- Shaft end that drives a conveyor drum from a hollow-shaft gearmotor.
- Datum: the drum's end face; distances run outward.
- Drum plug: 30 mm bore, 40 mm deep behind the datum. The stub is fixed in it for good.
- Bearing: 25 mm bore, inner ring from 14 to 48 mm. The stub must locate it against moving toward the drum.
- Gearmotor hub: 25 mm bore, from 66 to 170 mm, with a keyway for an 8 x 7 x 60 mm parallel key.
- Torque: 105 N m steady, 200 N m peak.
- Belt tension: up to 7 kN at the bearing, 33.5 mm from the datum.
- 60 a year.

Everything is round and on one axis, so the stub is turned from S355 bar, 210 mm long, and the keyway is milled afterwards. S355 also welds well to the plug.

The inner 54 mm is 29.95 mm in diameter. It fills the plug and continues to 14 mm, where the step down to 24.98 mm forms the bearing's shoulder.

Bending is greatest at the drum's face: 7000 x 33.5 = 235 N m, or 89 MPa on the thicker part. That is why the step lies outside the drum, not at its face. The step itself sees 7000 x 19.5 = 137 N m, also 89 MPa; its sharp corner is to be tested for fatigue.

The keyway is 8 mm wide, 4 mm deep and 60 mm long, from 90 to 150 mm, inside the hub. At peak torque the 21 mm left under it sees about 110 MPa in shear.

Chamfered ends help both fits start.

The model, in FreeCAD:

```python
"""Drive stub."""

import FreeCAD as App
import Part
from FreeCAD import Vector

DRUM_SHAFT = 25
PLUG_L = 40


def slot(long, wide, span, z):
    """A round-ended slot along Z, cut square to X over the span."""
    x, r = span[0], wide / 2
    low, high = z - long / 2 + r, z + long / 2 - r
    outline = Part.Wire([
        Part.LineSegment(Vector(x, r, low), Vector(x, r, high)).toShape(),
        Part.Arc(Vector(x, r, high), Vector(x, 0, high + r), Vector(x, -r, high)).toShape(),
        Part.LineSegment(Vector(x, -r, high), Vector(x, -r, low)).toShape(),
        Part.Arc(Vector(x, -r, low), Vector(x, 0, low - r), Vector(x, r, low)).toShape(),
    ])
    return Part.Face(outline).extrude(Vector(span[1] - span[0], 0, 0))


def turned(profile):
    """Revolves (diameter, z) points about Z."""
    points = [Vector(d / 2, 0, z) for d, z in profile]
    half = Part.Face(Part.makePolygon(points + points[:1]))
    return half.revolve(Vector(0, 0, 0), Vector(0, 0, 1), 360)


def drum_stub(long, d=DRUM_SHAFT - 0.02, seat=DRUM_SHAFT + 4.95):
    return turned([(0, -PLUG_L), (seat - 2, -PLUG_L), (seat, 1 - PLUG_L), (seat, 14), (d, 14), (d, long - 1), (d - 2, long), (0, long)])


piece = drum_stub(170)
piece = piece.cut(slot(60, 8, (DRUM_SHAFT / 2 - 4, 20), 120))

result = piece
Part.show(result)
```
